- First gear of the drive that turns a palletizing robot; it sits on the servo motor's shaft.
- Datum: the motor's flange, lengths measured along the shaft.
- Shaft: 35 mm, ending at 79, with a 10 mm key, a shoulder at 8 and an M10 thread in its end.
- Mating gear: module 3, 90 straight teeth of 20 degrees, hardened and ground, from 46 to 76. The axes are 171 mm apart.
- The pinion goes in with the motor through a 102 mm opening.
- Torque 40 Nm steady, 115 Nm peak, both ways; up to 3,120 rpm.
- Backlash small, as it shows at the robot's hand.
- Grease-filled gear room; 400 a year.

The axis distance fixes the teeth: 2 × 171 / 3 = 114 in all, so 24 here. The tips are 78 mm across and pass the opening with the motor.

At 115 Nm the teeth carry 115 / 0.036 = 3.2 kN, which changes direction at every move. 16MnCr5 is hobbed, case-hardened and ground, which gives hard flanks over a tough core and an accurate mesh with 0.4 mm of backlash, 0.2 from each gear.

The toothed part is 34 mm long, from 46 to 80, so it covers the gear's whole width. A 56 mm hub carries on to the shaft's shoulder at 8. Bore and keyway thus run along the whole shaft below its shoulder, and 11 mm of steel remain between keyway and tooth root.

The pinion ends 1 mm beyond the shaft. A washer and screw in the shaft's end therefore clamp it against the shoulder, and it can't creep along the key.

CAD program (build123d, mm):

```python
"""J1 pinion. The motor's flange is z = 0 and its shaft points to -z, so a length of 46 along the shaft is z = -46."""

import math
from collections import namedtuple
from functools import cache
from build123d import *

Motor = namedtuple("Motor", "flange pilot bolts thread shaft reach key end body length kg")
LARGE = Motor(174, 114.3, 100, 12, 35, 79, 10, 10, 268, 318, 29)
Stage = namedtuple("Stage", "module pinion gear width bore bearing screws")
J1_STAGE = Stage(3, 24, 90, 30, 86, (100, 125, 13), (72, 8, 30))
BACKLASH = 0.2
X, Y, Z = Vector(1, 0, 0), Vector(0, 1, 0), Vector(0, 0, 1)
Thread = namedtuple("Thread", "pitch drill clear sink head key")
METRIC = {4: Thread(0.7, 3.3, 4.5, 8, 7, 3), 5: Thread(0.8, 4.2, 5.5, 10, 8.5, 4), 6: Thread(1, 5, 6.6, 11, 10, 5), 8: Thread(1.25, 6.8, 9, 15, 13, 6),
          10: Thread(1.5, 8.5, 11, 18, 16, 8), 12: Thread(1.75, 10.2, 13.5, 20, 18, 10), 16: Thread(2, 14, 17.5, 26, 24, 14), 20: Thread(2.5, 17.5, 22, 36, 30, 17)}


def polar(radius, angle, centre=(0, 0)):
    return centre[0] + radius * math.cos(math.radians(angle)), centre[1] + radius * math.sin(math.radians(angle))


def axis_at(point, way):
    """A place whose z points along way."""
    return Plane(point, x_dir=X if abs(Vector(way).X) < 1e-6 else Y, z_dir=way).location


def turned(*profile):
    """A profile of (radius, z) points, revolved about z."""
    with BuildPart() as body:
        with BuildSketch(Plane.XZ):
            Polygon(*profile, align=None)
        revolve(axis=Axis.Z)
    return body.part


def bush(bore, outside, z0, z1, edge=0.5):
    """A ring, or a plug if it has no bore, with its edges broken."""
    a, b = bore / 2, outside / 2
    inner = [(a + edge, z1), (a, z1 - edge), (a, z0 + edge), (a + edge, z0)] if bore else [(0, z1), (0, z0)]
    return turned((b - edge, z0), (b, z0 + edge), (b, z1 - edge), (b - edge, z1), *inner)


Cut = namedtuple("Cut", "kind at way d depth")
LEAD_IN = 0.5


def holes(kind, points, way, d, depth):
    return [Cut(kind, Vector(point), Vector(way), d, depth) for point in points]


def drilled_depth(cut):
    """How far the drill's full diameter goes."""
    return cut.depth + (3 * METRIC[cut.d].pitch if cut.kind in ("tap", "through") else 0)


@cache
def cutter(kind, d, depth):
    r, above = d / 2, 3
    if kind == "seat":
        return turned((0, 0), (r + LEAD_IN, 0), (r, LEAD_IN), (r, depth), (0, depth))
    if kind == "sink":
        return turned((0, -above), (r, -above), (r, depth), (0, depth))
    core = METRIC[d].drill / 2 if kind in ("tap", "through") else r
    deep = drilled_depth(Cut(kind, None, None, d, depth))
    pilot = [(core, depth), (core, deep)] if deep > depth else []
    return turned((0, -above), (r, -above), (r, depth), *pilot, (0, deep + 0.6 * core))


def machined(cuts):
    """What the tools take out."""
    return [axis_at(cut.at, cut.way) * cutter(cut.kind, cut.d, cut.depth) for cut in cuts]


def involute_wheel(module, teeth):
    pitch = module * teeth / 2
    base, root, tip = pitch * math.cos(math.radians(20)), pitch - 1.25 * module, pitch + module

    def half_tooth(radius):
        roll = [math.tan(angle) - angle for angle in (math.acos(base / pitch), math.acos(min(base / radius, 1)))]
        return math.degrees((math.pi * module - BACKLASH * 2) / 4 / pitch + roll[0] - roll[1])

    foot = max(base, root + 0.3 * module)
    flank = [(r, half_tooth(r)) for r in (foot, (foot + tip) / 2, tip)]
    toe = flank[0][1] + math.degrees(0.3 * module / root)
    rising, falling = [polar(r, -a) for r, a in flank], [polar(r, a) for r, a in reversed(flank)]
    with BuildLine() as tooth:
        RadiusArc(polar(root, -toe), rising[0], 0.45 * module)
        ThreePointArc(*rising)
        RadiusArc(rising[-1], falling[0], -tip)
        ThreePointArc(*falling)
        RadiusArc(falling[-1], polar(root, toe), 0.45 * module)
        Line(polar(root, toe), polar(root, 360 / teeth - toe))
    with BuildSketch() as wheel:
        make_face([edge.rotate(Axis.Z, k * 360 / teeth) for k in range(teeth) for edge in tooth.edges()])
    return wheel.sketch


def key_top(motor):
    return motor.shaft / 2 + {10: 3, 6: 2.5}[motor.key]  # DIN 6885


def keyed_bore(motor):
    with BuildSketch() as bore:
        Circle(motor.shaft / 2)
        Rectangle(key_top(motor) + 0.3, motor.key, align=(Align.MIN, Align.CENTER))
    return bore.sketch


SHAFT_SHOULDER = 8
stage = J1_STAGE
motor = LARGE

end = -motor.reach - 1
with BuildPart() as body:
    extrude(Plane.XY.offset(end) * involute_wheel(stage.module, stage.pinion), stage.width + 4, dir=Z)
    add(bush(0, motor.shaft + 21, end, -SHAFT_SHOULDER))
    extrude(keyed_bore(motor), -end, dir=-Z, mode=Mode.SUBTRACT)
    add(machined(holes("seat", [(0, 0, -SHAFT_SHOULDER)], -Z, motor.shaft, 1)), mode=Mode.SUBTRACT)

result = body.part
```
